A robot's base has a window at the back where the controller's cable and an air hose come in. We need the plate that closes it and carries both connections, watertight to IP67.

Measure from the window's centre, x across and y up. The window is 108 × 66 mm, with a foam gasket round it out to 117 × 75. The flat face round it reaches 73 mm to each side and 50 mm up and down. The cable socket has an 84 × 33 body, a 113 × 43 flange with its own gasket, and four M4 screws on 103 × 32; its centre belongs at (0, 11). The air union has an M10 × 1 thread and a sealing ring, at (42, −21). The plug is pulled by hand, often with a heavy cable on it. Volume: 1,000 a year.

The socket's four screws lie over the open window, so a through thread would lead water inside. I make the plate 7.94 mm thick. The M4 threads are 5 mm deep and their drilled holes 6.4 at full diameter, which leaves 1.5 mm closed behind them. The point of a 118° drill goes 1.0 mm deeper, so at the middle of each hole 0.5 mm is left: the drill's depth must be set with care. That thickness also keeps the plate flat on its gasket when the cable is pulled.

It is laser cut from stainless 304, which needs no paint under the seals, then drilled and tapped. The outline is 140 × 98 mm. Six 4.5 mm holes, at the corners and at the middle of the long sides, stand outside the gasket's line and need no sealing of their own. The socket's opening is 86 × 35, 1 mm clear of its body all round. The air union screws straight into the plate.

The part in FreeCAD (millimetres):

```python
"""Connector plate. Its screws' threads are blind, so that none leads water in."""

import math
import FreeCAD as App
import Part
from FreeCAD import Vector

PITCH = {2.5: 0.45, 3: 0.5, 4: 0.7, 5: 0.8, 6: 1, 8: 1.25, 10: 1.5, 12: 1.75, 16: 2}
TAP_DRILL = {2.5: 2.05, 3: 2.5, 4: 3.3, 5: 4.2, 6: 5, 8: 6.8, 10: 8.5, 12: 10.2, 16: 14}
CLEAR = {2.5: 2.9, 3: 3.4, 4: 4.5, 5: 5.5, 6: 6.6, 8: 9, 10: 11, 12: 13.5, 16: 18}
COVER_M = 4
PANEL = (140, 98)
PANEL_T = 7.94
BLIND_THREAD = 5
INLET_AT, INLET_CUT, INLET_SCREWS, AIR_AT = (0, 11), (86, 35), (103, 32), (42, -21)  # size 16 B housing


def corners(w, h, at=(0, 0)):
    return [(at[0] + u * w / 2, at[1] + v * h / 2) for u, v in ((1, 1), (-1, 1), (-1, -1), (1, -1))]


def pad(size, r, height, at=(0, 0)):
    w, h = size
    box = Part.makeBox(w, h, height, Vector(at[0] - w / 2, at[1] - h / 2, 0))
    upright = [e for e in box.Edges if e.BoundBox.ZLength > height / 2]
    return box.makeFillet(r, upright)


def drill(points, d, z, depth):
    """Holes from the level z; a negative depth goes down."""
    return [Part.makeCylinder(d / 2, abs(depth), Vector(x, y, z), Vector(0, 0, depth)) for x, y in points]


def tap(points, m, z, depth):
    """Blind threads, drilled two pitches deeper."""
    return drill(points, m, z, depth) + drill(
        points, TAP_DRILL[m], z + depth, math.copysign(2 * PITCH[m], depth)
    )


PANEL_SCREWS = corners(PANEL[0] - 14, PANEL[1] - 14) + [(0, side * (PANEL[1] / 2 - 7)) for side in (-1, 1)]

part = pad(PANEL, 5, PANEL_T)
part = part.cut(pad(INLET_CUT, 2, PANEL_T, INLET_AT))
part = part.cut(drill(PANEL_SCREWS, CLEAR[COVER_M], 0, PANEL_T))
part = part.cut(tap(corners(*INLET_SCREWS, INLET_AT), 4, PANEL_T, -BLIND_THREAD))
part = part.cut(drill([AIR_AT], 10, 0, PANEL_T))

result = part
Part.show(result)
```
